- Holds a robot's electronics, so that they are wired on the bench and dropped in as one unit.
- Datum: x from the hull's middle, y forward, in mm. The plate lies on a flat, painted steel floor with M6 studs at (±109, 8) and (±50, −285).
- M4 fixings: motor driver, 190 × 130, at (±88, −93) and (±88, −3); contactor (±36, −166); precharge unit (±38, −211); converter (0, −324) and (0, −236). Circuit board on M3 at (±50, −414) and (±50, −344), with air under it.
- Obstacles: reducers reach in to x ±69 between y −415 and −295, and motors hang over the floor from there to y −108; the rear wall's inner face at y −426, with the hull's rim over the floor as far as y −309; a battery tray from y 23 forward, fitted after the plate.
- Units weigh 1.8 kg in all. Driver and converter must shed heat.
- Under cover, but condensation can gather on the floor; shaken by tracks. 40 a year.

The floor studs, the units, the reducers and the motors leave a T-shaped space. A flat laser-cut plate fills it without a bend.

- **Material.** 3 mm 5052 aluminium spreads the heat of driver and converter and passes it to the steel floor. It is left bare, since a second coat of paint would only hinder that: 5052 stands some condensation, and the floor's own paint keeps damp aluminium off the steel, where it would corrode.
- **Outline.** The rear strip is 124 mm wide, which leaves 7 mm to each reducer hub. The front part is 244 mm wide, so the floor nuts at ±109 mm clear the driver's 95 mm half width. It ends at y 21, 2 mm before the battery tray.
- **Fixings.** Ten 4 mm holes take press-in M4 studs, and four 4.2 mm holes take standoffs for the board. Their heads sit flush underneath, so the plate lies flat. The units then go on from above with nuts.
- **Mounting.** Four 6.6 mm holes drop over the floor's M6 studs. Rim and motors overhang the plate's place, so the wired unit is let down 125 mm further forward, before the battery tray is in, slid back 14 mm above the floor and then set down.

The part in CadQuery (millimetres):

```python
"""Equipment plate."""

import cadquery as cq

SIDES = (-1, 1)
CLEAR = {3: 3.2, 4: 4.5, 5: 5.5, 6: 6.6, 8: 9, 10: 11, 12: 13}
PLATE_T = 3
PLATE_OUTLINE = [(62, -420), (62, -118), (122, -118), (122, 21), (-122, 21), (-122, -118), (-62, -118), (-62, -420)]
PLATE_STUDS = [(s * x, y) for s in SIDES for x, y in ((109, 8), (50, -285))]
DRIVER_AT = (0, -48)
DRIVER_HOLES = [(s * 88, t * 45) for s in SIDES for t in SIDES]
CONVERTER_AT = (0, -280)
CONVERTER_HOLES = [(0, -44), (0, 44)]
CONTACTOR_AT = (0, -166)
CONTACTOR_HOLES = [(-36, 0), (36, 0)]
PRECHARGE_AT = (0, -211)
PRECHARGE_HOLES = [(-38, 0), (38, 0)]
UNIT_STUDS = [(at[0] + x, at[1] + y) for at, holes in ((DRIVER_AT, DRIVER_HOLES), (CONVERTER_AT, CONVERTER_HOLES), (CONTACTOR_AT, CONTACTOR_HOLES), (PRECHARGE_AT, PRECHARGE_HOLES))
              for x, y in holes]
BOARD_AT = (0, -379)
BOARD_HOLES = [(s * 50, t * 35) for s in SIDES for t in SIDES]
STANDOFF_D = 4.2


def moved(points, by):
    return [(x + by[0], y + by[1]) for x, y in points]


plate = cq.Workplane("XY").polyline(PLATE_OUTLINE).close().extrude(PLATE_T).edges("|Z").fillet(6)

for d, places in ((CLEAR[6], PLATE_STUDS), (4, UNIT_STUDS), (STANDOFF_D, moved(BOARD_HOLES, BOARD_AT))):
    plate = plate.faces(">Z").workplane(origin=(0, 0, PLATE_T)).pushPoints(places).hole(d)

result = plate
```
